Design the cap that hides the shoulder of a toy robot's arm. Distances "out" are along the shoulder axis from the body's centre.

- The body turns past behind it; its flat side is 46.5 mm out.
- The arm's shoulder is a plate of 14.5 mm radius, from 47 to 49 mm out. A central boss, 13.5 mm across, rises to 58.6 mm and carries the head of the arm's screw, 4.9 mm across and 2.2 mm high. Two ribs beside it reach 60.5 mm.
- Two sockets of 2.4 mm, 8.6 mm above and below the axis, open 54 mm out and are 5 mm deep.
- Below, a neck 19.6 mm wide leaves the plate 12.9 mm under the axis and leads to a barrel of 15.2 mm, centred 21.3 mm under the axis and 57.3 mm out.

A repairer must reach the screw with a 3 mm driver, but the screw must never fall out. Keep within 72 mm out. No sonic welding. It faces 850 mm drops and 90 N pulls. 400,000 a year.

The cap has to clear a tall boss in the middle yet lie flat against the body at its edge. So I join two shapes: a dished disc of 17.5 mm radius next to the body, and a long bulge over the boss and ribs that rises to 64.8 mm out. The rim starts 47 mm out, 0.5 mm from the turning body.

It is ABS, injection moulded with a 1.5 mm wall over the bulge, and cemented to the arm. Two pegs of 2.3 mm reach 4.5 mm into the sockets; they place the cap and add glued area. A step inside fits round the shoulder plate with 0.1 mm play.

The lower edge is notched for the neck and barrel, with 0.3 mm round the barrel, so the cap goes straight on along the axis and the mould opens without slides.

A knob in the middle, about 7 mm across, has a 3.2 mm hole through it. A 3 mm driver passes, but the 4.9 mm screw head can't. A raised shield runs from the bulge over the disc as decoration.

CAD program (CadQuery, mm):

```python
"""Shoulder cover."""

import math
import cadquery as cq

DRAFT = 0.7
FAR = 60  # twice this lies beyond the cap's top
PLAY = 0.1
PEG_D = 2.4
ARM_IN = 47
ARM_MID = 57.3
PLATE_R, PLATE_T = 14.5, 2
ELBOW_Y = -21.3
ELBOW_R = 7.6
NECK_HALF, NECK_Y = 9.8, (-12.9, -13.45)
DISC_R, DISC_H, DISC_BLEND = 17.5, 4.4, 1.5
COVER = [(16.4, 47.4, 3.6), (15.2, 50.9, 7), (12.8, 55.1, 10.2), (9.3, 58.9, 12.3), (4.7, 61.8, 13.5), (0, 63.5, 13.7), (-7, 64.8, 13.1), (-12, 64.8, 12.1), (-15.5, 64.2, 11.2), (-19, 62.8, 10)]  # Y, crest, half width
COVER_BASE = 44
COVER_FULL = 2.4
COVER_WALL = 1.5
SHIELD = [(0, 19), (9.6, 19), (9.6, 13), (8.8, 7.5), (7.2, 2), (4.8, -2.8), (0, -5.6)]
PATCH = (5, 2.6, 11.2)
KNOB_D, KNOB_TOP, KNOB_HOLE = 7, 65.8, 3.2  # a 3 mm driver reaches the arm's screw, whose head can't get out
COVER_PEGS = [(0, -8.6), (0, 8.6)]
SOCKET_TOP = 54


def growth(z0, z1, draft=DRAFT):
    return abs(z1 - z0) * math.tan(math.radians(draft))


def post(d, at, tip, root, draft=DRAFT):
    """A boss or core pin along Z: d across at its tip, and wider toward its root."""
    cone = cq.Solid.makeCone(d / 2, d / 2 + growth(tip, root, draft), abs(root - tip), cq.Vector(*at, tip), cq.Vector(0, 0, root - tip))
    return cq.Workplane(obj=cone)


def whole(half):
    """Both halves of an outline that is given from the middle line round to the middle line."""
    return half + [(-x, y) for x, y in half[::-1] if x]


def shield(grow=0.0):
    """A prism over the shield's outline, straight at the top and smooth below; grow moves the outline outward."""
    spots, moved = [cq.Vector(*p) for p in whole(SHIELD)], []
    for before, spot, after in zip(spots[-1:] + spots, spots, spots[1:] + spots[:1]):
        a, b = (cq.Vector(-v.y, v.x).normalized() for v in (spot - before, after - spot))
        corner = spot + (a + b) * (grow / (1 + a.dot(b)))
        moved.append((corner.x, corner.y))
    return (
        cq.Workplane("XY", origin=(0, 0, ARM_IN))
        .moveTo(*moved[-1])
        .lineTo(*moved[1])
        .lineTo(*moved[2])
        .spline(moved[3:-1], includeCurrent=True)
        .close()
        .extrude(2 * FAR - ARM_IN)
    )


def oval(plane, a, b, full):
    """A closed section with half axes a and b: an ellipse if full is 2."""
    bent = lambda v: math.copysign(abs(v) ** (2 / full), v)
    turns = [math.pi * (k + 0.5) / 10 for k in range(20)]
    points = [plane.toWorldCoords((a * bent(math.sin(t)), b * bent(math.cos(t)), 0)) for t in turns]
    return cq.Wire.assembleEdges([cq.Edge.makeSpline(points, periodic=True)])


def normals(profile):
    """Unit normals to the right of an open chain of points."""
    runs = [cq.Vector(*profile[min(k + 1, len(profile) - 1)]) - cq.Vector(*profile[max(k - 1, 0)]) for k in range(len(profile))]
    return [cq.Vector(v.y, -v.x).normalized() for v in runs]


def shoulder_plate(z0, z1, grow=0.0):
    plate = cq.Workplane("XY", origin=(0, 0, z0)).circle(PLATE_R + grow).extrude(z1 - z0)
    neck = (
        cq.Workplane("XY", origin=(0, 0, z0))
        .center(0, (NECK_Y[1] - 0.5) / 2)
        .rect(2 * NECK_HALF - 1 + 2 * grow, 0.5 - NECK_Y[1] + 2 * grow)
        .extrude(z1 - z0)
    )
    return plate.union(neck)


def bulge(inset=0.0):
    """The shoulder cover's body, or one that lies inset inside it."""
    sections = []
    for (y, crest, half), n in zip(COVER, normals([(row[1], row[0]) for row in COVER])):
        plane = cq.Plane((0, y + inset * n.y, COVER_BASE), (1, 0, 0), (0, 1, 0))
        sections.append(oval(plane, half - inset * max(-n.x, 0.6), crest - COVER_BASE + inset * n.x, COVER_FULL))
    return cq.Workplane(obj=cq.Solid.makeLoft(sections))


def elbow_notch():
    """Where the cover gives way to the neck and the barrel."""
    neck = (
        cq.Workplane("YZ", origin=(-20, 0, 0))
        .polyline([(NECK_Y[0] + 0.15, ARM_IN - 1), (NECK_Y[1] + 0.1, ARM_MID), (-30, ARM_MID), (-30, ARM_IN - 1)])
        .close()
        .extrude(40)
    )
    barrel = cq.Workplane(cq.Plane((-20, ELBOW_Y, ARM_MID), (0, -1, 0), (1, 0, 0))).circle(ELBOW_R + 0.3).extrude(40)
    return neck.union(barrel)


def disc(lift=0.0):
    """The dished disc next to the body, or one that stands lift higher."""
    rim, top = (0.1 - DISC_R, ARM_IN + 1.1 + lift), (6 - DISC_R, ARM_IN + DISC_H + lift)
    return (
        cq.Workplane("YZ")
        .moveTo(*rim)
        .radiusArc(top, 12)
        .lineTo(0, top[1])
        .lineTo(0, ARM_IN)
        .lineTo(-DISC_R, ARM_IN)
        .close()
        .revolve(360, (0, 0), (0, 1))
    )


def make_shoulder_cover():
    wide, high, y = PATCH
    knob = post(KNOB_D - 0.8, (0, 0), KNOB_TOP, ARM_MID, 6).edges(">Z").fillet(1)

    hollow = (
        bulge(COVER_WALL)
        .union(shoulder_plate(ARM_IN - 1, ARM_IN + PLATE_T, PLAY))
        .union(post(KNOB_HOLE, (0, 0), KNOB_TOP, ARM_MID))
    )
    for at in COVER_PEGS:
        hollow = hollow.cut(post(PEG_D - PLAY, at, SOCKET_TOP - 4.5, KNOB_TOP))

    notch = elbow_notch()
    outside = cq.Workplane("XY", origin=(0, 0, ARM_IN)).rect(2 * FAR, 2 * FAR).extrude(FAR)
    cover = bulge().union(disc()).intersect(outside).cut(notch)
    cover = (
        cover.edges("%BSPLINE")
        .filter(lambda e: ARM_IN + 1 <= e.Center().z <= ARM_IN + DISC_H)
        .sort(lambda e: e.Length())[-1]
        .fillet(DISC_BLEND)
    )
    for lift, grow in ((0.3, 0), (0.6, -1)):  # a raised shield with a border, which runs on over the disc
        cover = cover.union(bulge(-lift).union(disc(lift)).intersect(shield(grow)))
    patch = (
        cq.Workplane("XY", origin=(0, y, ARM_IN))
        .rect(wide, high)
        .extrude(2 * FAR - ARM_IN)
        .edges("|Z")
        .fillet(0.6)
    )
    cover = cover.union(bulge(-0.9).intersect(patch))
    return cover.union(knob).cut(hollow).cut(notch)


result = make_shoulder_cover()
```
